Hold a small battery pack down in the robot's base, please. It keeps the position counts alive, so it must not shake loose, and it has to be easy to change.

The pack measures 32 × 53 × 17 mm and weighs 40 g. It lies flat on a milled floor, the datum, whose edges stop it from sliding lengthwise. Two M3 threads, 8 mm deep, stand 26 mm to each side of the pack's middle, across its 32 mm width. The floor is 64 mm wide in that direction, and a lid closes the pocket 20 mm above it.

The robot may also hang from a ceiling or stand on a wall. The pack's cover is soft plastic film, so nothing sharp may press on it. The pocket is dry. 1,200 a year.

At 40 g the pack pulls with 0.4 N when the robot hangs, so stiffness for handling matters more than strength. A strip of 1 mm DC01 steel, 16 mm wide, is enough. It is cut by laser, bent four times, tumbled so that its edges can't cut the film, and zinc plated.

The bends make a hat. Its inside is 18 mm high, 1 mm more than the pack. It is 34 mm wide, which leaves 1 mm on each side for the pack's tolerance. The bends have a 1 mm inside radius.

With an inside of 17 mm, the pack's own height, the strap wouldn't hold every pack safely. The bends alone can put its height out by 0.2 mm, and the pack varies too: a low pack would rattle, and a high one would be squeezed by the steel as the screws go in. The extra 1 mm is for a strip of soft, open-cell, self-adhesive foam, 30 × 16 mm and 2 mm thick, which is stuck under the top after plating. The pack presses the foam to about 1 mm, which takes up 0.7 mm either way.

The feet reach 31 mm from the middle, within the 64 mm floor. Each has a 3.4 mm hole at 26 mm, far enough from the upright leg for a screw head and key. The top stands at 19 mm, 1 mm under the lid.

The model, in FreeCAD, without the foam:

```python
"""Battery strap."""

import math
import FreeCAD as App
import Part
from FreeCAD import Vector

CLEAR = {3: 3.4, 4: 4.5, 5: 5.5, 6: 6.6, 8: 9, 10: 11, 16: 18}
BATTERY, STRAP_HALF, STRAP_WIDTH, STRAP_THICK = (32, 53, 17), 31, 16, 1
FOAM_GAP = 1  # between pack and strap, for a strip of soft foam that is 2 thick when free
STRAP_SCREWS = (-26, 26)


def closed(bends):
    """The face inside a chain of points and three-point arcs."""
    edges = []
    for bend, following in zip(bends, bends[1:] + bends[:1]):
        if len(bend) == 3:
            edges.append(Part.Arc(*bend).toShape())
        edges.append(Part.LineSegment(bend[-1], following[0]).toShape())
    return Part.Face(Part.Wire(edges))


def rounded(before, corner, after, radius):
    """Start, middle and end of the arc that rounds a corner."""
    a, b = (before - corner).normalize(), (after - corner).normalize()
    half = a.getAngle(b) / 2
    leg = radius / math.tan(half)
    return [corner + a * leg, corner + (a + b).normalize() * (radius / math.sin(half) - radius), corner + b * leg]


def outline(corners, level):
    """A polygon of corners (x, z) or (x, z, radius) at a level along Y."""
    p = [Vector(c[0], level, c[1]) for c in corners]
    return closed([rounded(p[k - 1], p[k], p[(k + 1) % len(p)], c[2]) if c[2:] else [p[k]] for k, c in enumerate(corners)])


half, top, t, r = BATTERY[0] / 2 + STRAP_THICK, BATTERY[2] + FOAM_GAP, STRAP_THICK, STRAP_THICK
side = [(half, top, r), (half, 0, r + t), (STRAP_HALF, 0), (STRAP_HALF, t), (half + t, t, r), (half + t, top + t, r + t)]
profile = outline(side + [(-c[0], *c[1:]) for c in side[::-1]], -STRAP_WIDTH / 2)
strap = profile.extrude(Vector(0, STRAP_WIDTH, 0))
holes = [Part.makeCylinder(CLEAR[3] / 2, t + 2, Vector(x, 0, -1)) for x in STRAP_SCREWS]

result = strap.cut(holes)
Part.show(result)
```
